Job: hold a plug-in power supply in its bay until a thumb releases it from the front. Dimensions in mm, back from the case's front face and up from its underside.

- It sits inside the case's right wall, which is 1 thick. The wall has two countersunk 2.8 holes, 49 and 61 back and 7.5 up, and a window 9.8 to 19.2 back, 10.8 to 14 up.
- The bay's wall is up to 0.8 from the case. Its slot starts 10 back, is 12 long, and spans 10 to 16 up.
- Pushing the unit home must engage it without touching the latch.
- It holds against a 100 N pull and releases with under 30 N.
- The front panel, 1 thick, lets the latch move 4.3 inward and stops it there.
- Nothing may stand proud of the wall except in the window.
- Room air, thousands of operations, 10,000 pieces a year.

A single bent leaf can be spring, catch and thumb pad at once. It is 0.8 × 8 mm, stamped from half-hard stainless 304, and riveted through two plain 2.6 mm holes.

The free length to the panel is about 46 mm, and the thumb acts 54 mm out. Moving 4.3 mm at the panel takes 7 N sideways, and the root sees 7 × 54 / 0.853, about 450 MPa, against a yield of 760 MPa. The pad slants inward at 45°, so a push from the front bends the leaf; with friction of 0.3 that takes about 13 N.

The catch is folded from the top edge and stands 2 mm out of the wall. At least 1.2 mm engages when the bay's play is all on that side. Its ramp rises 2 mm in 6.5 mm, so the bay pushes it in. The front edge is square and lies 10.5 mm back. A pull acts outside the leaf and presses it against the wall, not toward release.

The model, in CadQuery:

```python
"""Latch.

x runs forward from the outside of the case's rear wall, and the front face is at x = 216.
Seen from the front, y runs to the right from the middle of the case's width, z up from its underside.
"""

from math import cos, radians, sin, tan
import cadquery as cq

WIDTH = 101.6
SHEET = 1
BEND_R = 1
RELIEF = 1
INSIDE = WIDTH / 2 - SHEET
LATCH_T = 0.8
LATCH_W = 8
LATCH_Z = 7.5
LATCH_START = 151
LATCH_END = 219
THUMB_L, THUMB_W, THUMB_ANGLE = 14, 12, 45
LATCH_RIVET_X = (155, 167)
CATCH_X = (197.5, 205.5)
CATCH_OUT = 2
RIVET_HOLE = 2.6

bend, top = BEND_R + LATCH_T, LATCH_Z + LATCH_W / 2
reach = LATCH_T + SHEET + CATCH_OUT
back = bend * tan(radians(THUMB_ANGLE / 2))
strip_end = LATCH_END - back
inner = INSIDE - LATCH_T

# The strip, with its rivet holes and the reliefs beside the catch
strip = (
    cq.Workplane("XZ", origin=(0, INSIDE, 0))
    .moveTo((LATCH_START + strip_end) / 2, LATCH_Z)
    .rect(strip_end - LATCH_START, LATCH_W)
    .extrude(LATCH_T)
)
holes = (
    cq.Workplane("XZ", origin=(0, INSIDE, 0))
    .pushPoints([(x, LATCH_Z) for x in LATCH_RIVET_X])
    .circle(RIVET_HOLE / 2)
    .extrude(LATCH_T)
)
reliefs = (
    cq.Workplane("XZ", origin=(0, INSIDE, 0))
    .pushPoints([(CATCH_X[0] - RELIEF / 2, top), (CATCH_X[1] + RELIEF / 2, top)])
    .rect(RELIEF, LATCH_T)
    .extrude(LATCH_T)
)

# The pad slants inward, so that a thumb presses it from the front
thumb_bend = (
    cq.Workplane("YZ", origin=(strip_end, 0, 0))
    .moveTo(INSIDE - LATCH_T / 2, LATCH_Z)
    .rect(LATCH_T, LATCH_W)
    .revolve(THUMB_ANGLE, (INSIDE - bend, 0), (INSIDE - bend, -1))
)
half = [(LATCH_W / 2, back), (LATCH_W / 2, 2), (THUMB_W / 2, 4), (THUMB_W / 2, THUMB_L - 1), (THUMB_W / 2 - 1, THUMB_L)]
slant = radians(THUMB_ANGLE)
thumb = (
    cq.Workplane(cq.Plane((LATCH_END, INSIDE, LATCH_Z), (0, 0, -1), (-sin(slant), -cos(slant), 0)))
    .polyline(half + [(-z, v) for z, v in half[::-1]])
    .close()
    .extrude(LATCH_T)
)

# The catch folds outward over the top edge
catch_bend = (
    cq.Workplane("XY", origin=(0, 0, top))
    .moveTo(sum(CATCH_X) / 2, INSIDE - LATCH_T / 2)
    .rect(CATCH_X[1] - CATCH_X[0], LATCH_T)
    .revolve(90, (0, inner + bend), (-1, inner + bend))
)
ramp = [(CATCH_X[0], bend), (CATCH_X[1] - 1.5, reach), (CATCH_X[1], reach), (CATCH_X[1], bend)]
catch = (
    cq.Workplane("XY", origin=(0, inner, top + BEND_R))
    .polyline(ramp)
    .close()
    .extrude(LATCH_T)
)

result = (
    strip.cut(holes)
    .cut(reliefs)
    .union(thumb_bend)
    .union(thumb)
    .union(catch_bend)
    .union(catch)
)
```
